- Suction inlet under a robot vacuum: it takes in dust and guides it up to the bin.
- Datum: robot centre, floor; y forward, mm.
- The belly is at z 9.5. Its duct opening is 84 wide and ends at y 49.5.
- The duct's roof rises rearward from y 31.2, z 16.6 to y 10.5, z 34.3. The bin's inlet is 74 wide, z 30–40, in a sloping wall that the air meets between y 3 and 7.
- Chassis: wells 9 across and 2 deep at (±49.5, 36), each with a pilot for a 2.2 mm screw.
- A soft scraper 75.8 long, 2.2 thick and 2.5 over its barbs is held at y 23, 3 deep.
- Air: about 6 l/s, and fast enough for grit.
- Rug edges slide along the underside, which should stay at least 7 above the floor.
- 60,000 a year.

Grit must not settle between floor and bin, so the floor of the duct matters as much as the opening. I add a ramp that climbs at about 40°, parallel to the roof and 8 below it. The passage is 84 × 8 = 672 mm², and 6 l/s moves through it at 8.9 m/s. The ramp ends at z 29.8, just under the bin's inlet.

Ramp and frame are one ABS moulding, with no joint for hair to catch in. The ramp is a sheet 2 to 2.3 thick, open underneath, so the mould's core can rise beneath it without a slide.

The frame is 2 thick, with its face 7.5 above the floor and its outer edge bevelled for rugs. The opening is 80 × 20. Behind it a groove 2 wide squeezes the scraper's back. Cups 2 deep take in the screw heads, so they don't catch on carpet; the cups' floors reach into the chassis wells.

CAD program (CadQuery, mm):

```python
"""Mouth."""

from math import cos, radians, tan
import cadquery as cq

WALL, THIN = 2.5, 2  # main shells; small housings and ducts
SHUT = 4  # draft of edges along which a mould's halves shut on each other, degrees
CORNER = WALL / 2
SMALL_CLEAR = 2.4
UNDER = 9.5
FLOOR = 12.5
HOOD_REAR = -6
HOOD_LEAN = 20.5
RAMP_X = 41.5
INLET_Z = (30, 40)
MOUTH_X, MOUTH_Y, MOUTH_SCREW, LIP_Y = 40, (26, 46), (49.5, 36), 23
LIP_L = 75.8


def pair(x, y):
    return [(x, y), (-x, y)]


def lean(height, angle):
    return height * tan(radians(angle))


def hood_rear(z):
    """The y of the hood's sloping face in the bin well."""
    return HOOD_REAR + lean(z - FLOOR, HOOD_LEAN)


def rect(x0, x1, y0, y1, r):
    return (
        cq.Sketch()
        .push([((x0 + x1) / 2, (y0 + y1) / 2)])
        .rect(x1 - x0, y1 - y0)
        .reset()
        .vertices()
        .fillet(r)
        .reset()
    )


def level(z):
    return cq.Workplane("XY", origin=(0, 0, z))


def mouth_ramp():
    """Corners (y, z) of the ramp from the mouth up to the bin's inlet."""
    wall = lambda z: hood_rear(z) + WALL / cos(radians(HOOD_LEAN)) + 0.3
    sill, back = INLET_Z[0] - 0.2, LIP_Y - 3.5
    return [
        (MOUTH_Y[0], UNDER),
        (MOUTH_Y[0], UNDER + 1),
        (wall(sill), sill),
        (wall(sill - 2), sill - 2),
        (back - lean(3.8, SHUT), UNDER + 3.8),
        (back, UNDER),
    ]


foot = UNDER - THIN
frame = rect(-MOUTH_SCREW[0] - 5.5, MOUTH_SCREW[0] + 5.5, LIP_Y - 3.5, MOUTH_Y[1] + 6, 4)
ramp = (
    cq.Workplane("YZ", origin=(-RAMP_X, 0, 0))
    .polyline(mouth_ramp())
    .close()
    .extrude(2 * RAMP_X)
    .faces("<Y")
    .edges("not |X")
    .fillet(CORNER)  # its tip follows the duct's round corners
)
part = (
    level(UNDER)
    .placeSketch(frame)
    .extrude(-1)
    .union(level(UNDER - 1).placeSketch(frame).extrude(foot - (UNDER - 1), taper=40))
    .union(ramp)
    .cut(level(foot).placeSketch(rect(-MOUTH_X, MOUTH_X, *MOUTH_Y, 4)).extrude(THIN))
    .cut(level(foot).center(0, LIP_Y).rect(LIP_L - 0.1, 2).extrude(THIN + 1))
)

# Cups that take the screws' heads out of the carpet's way
screws = pair(*MOUTH_SCREW)
part = (
    part.union(level(UNDER).pushPoints(screws).circle(8.6 / 2).extrude(THIN, taper=2))
    .cut(level(foot).pushPoints(screws).circle(5.2 / 2).extrude(THIN, taper=2))
    .cut(level(foot).pushPoints(screws).circle(SMALL_CLEAR / 2).extrude(2 * THIN))
)

result = part
```
